Five equal pulleys in each robot arm carry 6 mm wide HTD belts of 3 mm pitch: three sit on motor shafts, two on driven shafts in the wrist. Every shaft is 8 mm with a 3 mm wide key whose top lies 5.2 mm from the axis; two of the belts run one to one, a 282 mm loop over centres 105 mm apart and a 384 mm loop over 156 mm, and each pulley has 12 mm of length and a 30 mm circle free. The worst torque is 0.53 N m, speeds reach 6,250 rpm, the belts must not run off sideways, and 3,000 arms a year need 15,000 pulleys.

The belts fix the tooth count: 282 - 2 x 105 = 72 mm round the pulley, and 72 / 3 = 24 teeth. The second loop gives the same.

At a pitch diameter of 22.9 mm the worst pull is 0.53 / 0.01146 = 46 N, so anodised 6061 aluminium serves and keeps the motors' inertia low. The blank is turned, the keyway broached, and the teeth milled 7 mm wide for the 6 mm belt.

Each pulley has one 26 mm flange. Two that share a belt face opposite ways, so together they hold it from both sides, and the other end stays open for slipping the belt on. The whole pulley is 10 mm long.

A set screw on the key stops it sliding. It is M2, about as wide as a groove, and sunk in one groove's root, so no tooth is lost.

CAD program (CadQuery, mm):

```python
"""Small pulley."""

import math
import cadquery as cq


def polar(radius, angle, about=(0, 0)):
    return about[0] + radius * math.cos(math.radians(angle)), about[1] + radius * math.sin(math.radians(angle))


def turn(point, angle):
    return polar(math.hypot(*point), angle + math.degrees(math.atan2(point[1], point[0])))


LEAD_IN = 0.3
PITCH, TEETH, BORE, LENGTH, SCREW = 3, 24, 8, 10, 2
PULLEY_BOSS, PULLEY_FLANGE, PULLEY_LIP, TIP_STOCK = 1.5, 3, 2, 0.1
PITCH_LINE = 0.38
HTD_GROOVE, HTD_FLARE = (1.28, 0.91, 0.3), 7  # HTD 3M: depth, root radius, tip radius; degrees that each flank opens
KEY_WIDTH, KEY_REACH = 3, 5.4

tip_diameter = round(PITCH * TEETH / math.pi - 2 * PITCH_LINE, 2)
radius = tip_diameter / 2
belt_middle = (PULLEY_FLANGE + LENGTH) / 2


def pulley_blank():
    """The turned piece, with its edges broken."""
    c = LEAD_IN
    bore, boss = BORE / 2, BORE / 2 + 1.25
    flange, rim = round(tip_diameter + 2 * PULLEY_LIP) / 2, radius + TIP_STOCK
    return (
        cq.Workplane("XZ")
        .polyline([
            (boss - c, 0), (boss, c), (boss, PULLEY_BOSS),
            (flange - c, PULLEY_BOSS), (flange, PULLEY_BOSS + c),
            (flange, PULLEY_FLANGE - c), (flange - c, PULLEY_FLANGE),
            (rim, PULLEY_FLANGE), (rim, LENGTH - c), (rim - c, LENGTH),
            (bore + c, LENGTH), (bore, LENGTH - c), (bore, c), (bore + c, 0),
        ])
        .close()
        .revolve(360, (0, 0), (0, 1))
    )


def tooth_cutter():
    """All that lies outside the toothed outline, down to the flange."""
    depth, root, tip = HTD_GROOVE
    centre = (radius - depth + root, 0)
    normal = HTD_FLARE + 90
    way = polar(1, HTD_FLARE)
    foot = polar(root + tip, normal, centre)
    along = foot[0] * way[0] + foot[1] * way[1]
    reach = math.sqrt(along ** 2 + (radius - tip) ** 2 - math.hypot(*foot) ** 2) - along
    corner = polar(reach, HTD_FLARE, foot)

    # one flank of a groove, from its root to the flat land of the tooth
    land_angle = 180 / TEETH
    root_end = polar(root, normal, centre)
    flank_end = polar(tip, normal - 180, corner)
    tip_middle = polar(tip, (normal - 180 + land_angle) / 2, corner)
    land = polar(tip, land_angle, corner)
    root_middle = (centre[0] - root, 0)

    def mirrored(point):
        return point[0], -point[1]

    cutter = cq.Workplane("XY", origin=(0, 0, PULLEY_FLANGE)).circle(20)
    for k in range(TEETH):
        angle = k * 360 / TEETH
        start = turn(mirrored(land), angle)
        cutter = cutter.lineTo(*start) if k else cutter.moveTo(*start)
        cutter = (
            cutter
            .threePointArc(turn(mirrored(tip_middle), angle), turn(mirrored(flank_end), angle))
            .lineTo(*turn(mirrored(root_end), angle))
            .threePointArc(turn(root_middle, angle), turn(root_end, angle))
            .lineTo(*turn(flank_end, angle))
            .threePointArc(turn(tip_middle, angle), turn(land, angle))
        )
    return cutter.close().extrude(LENGTH - PULLEY_FLANGE + 0.2)


# set screw thread, from the belt face into the keyway
set_screw = cq.Workplane("YZ", origin=(0, 0, belt_middle)).circle(SCREW / 2).extrude(radius)

keyway = (
    cq.Workplane("XY")
    .box(KEY_REACH, KEY_WIDTH, LENGTH, centered=(False, True, False))
)

result = pulley_blank().cut(tooth_cutter()).cut(set_screw).cut(keyway)
```
